A hydraulic wheel motor drives a track sprocket, and this part joins them. Take the shoulder of the motor's shaft as zero. From there the shaft is 32 in diameter and 58 long, with a 10 × 8 × 45 key that starts at 9 and an M8 thread in its end for a retaining screw and a 44 mm washer. The sprocket is a flat plate, 19.05 thick, whose middle must lie at 25.7. It has a 60.4 bore and six 14 mm holes on an 88 circle; mud windows begin at radius 58. The sprocket has to come off outward, without disturbing the motor. Peak torque is 400 N m, both ways, with up to 7.8 kN of belt pull. It works in sand and water. Quantity: 80 a year.

The key decides the material. 400 N m at a 16 mm radius is 25 kN, on about 35 × 3 mm of key flank: 238 MPa. That is too much for mild steel, so the hub is turned from C45 and the keyway is broached.

A flange 114 in diameter and 16.2 thick puts the sprocket's middle at 25.7 and stops just short of the mud windows. Its six holes are tapped M12, so the bolts go in from outside and the sprocket comes off alone. A 60 mm spigot centres the plate through its full thickness, then tapers to 52.

The hub is 59 long, 1 mm more than the shaft, so the end washer clamps the hub and not the shaft's end.

The part in CadQuery (millimetres):

```python
"""Sprocket hub."""

import cadquery as cq

T13 = 12.7
T19 = 19.05
TRACK_Y = 240
FRAME_GAP = 116
FRAME_IN = TRACK_Y - FRAME_GAP / 2 - T13
TRAVEL_SHAFT = (32, 45, 103, 45)
HUB_FROM, HUB_D, HUB_PILOT, HUB_PCD, HUB_BOLTS = FRAME_IN + TRAVEL_SHAFT[1], 114, 60, 88, 6
HUB_FACE = TRACK_Y - T19 / 2 - HUB_FROM
HUB_L = TRAVEL_SHAFT[2] - TRAVEL_SHAFT[1] + 1
KEYS = {22: (6, 2.8, 3.5, 6), 25: (8, 3.3, 4, 7), 32: (10, 3.3, 5, 8)}  # DIN 6885: width, depth in the hub and in the shaft, height


d, step = TRAVEL_SHAFT[0], HUB_FACE + T19
width, depth = KEYS[d][:2]

hub = (
    cq.Workplane("XZ")
    .polyline([
        (d / 2, 0.5),
        (d / 2 + 0.5, 0),
        (HUB_D / 2 - 1, 0),
        (HUB_D / 2, 1),
        (HUB_D / 2, HUB_FACE - 1),
        (HUB_D / 2 - 1, HUB_FACE),
        (HUB_PILOT / 2, HUB_FACE),
        (HUB_PILOT / 2, step),
        (52 / 2, step + 4),
        (52 / 2, HUB_L - 1),
        (52 / 2 - 1, HUB_L),
        (d / 2 + 0.5, HUB_L),
        (d / 2, HUB_L - 0.5),
    ])
    .close()
    .revolve(360, (0, 0), (0, 1))
)

keyway = cq.Workplane("XY").box(d / 2 + depth, width, HUB_L, centered=(False, True, False))
bolts = cq.Workplane("XY").polarArray(HUB_PCD / 2, 0, 360, HUB_BOLTS).circle(6).extrude(HUB_L)

result = hub.cut(keyway).cut(bolts)
```
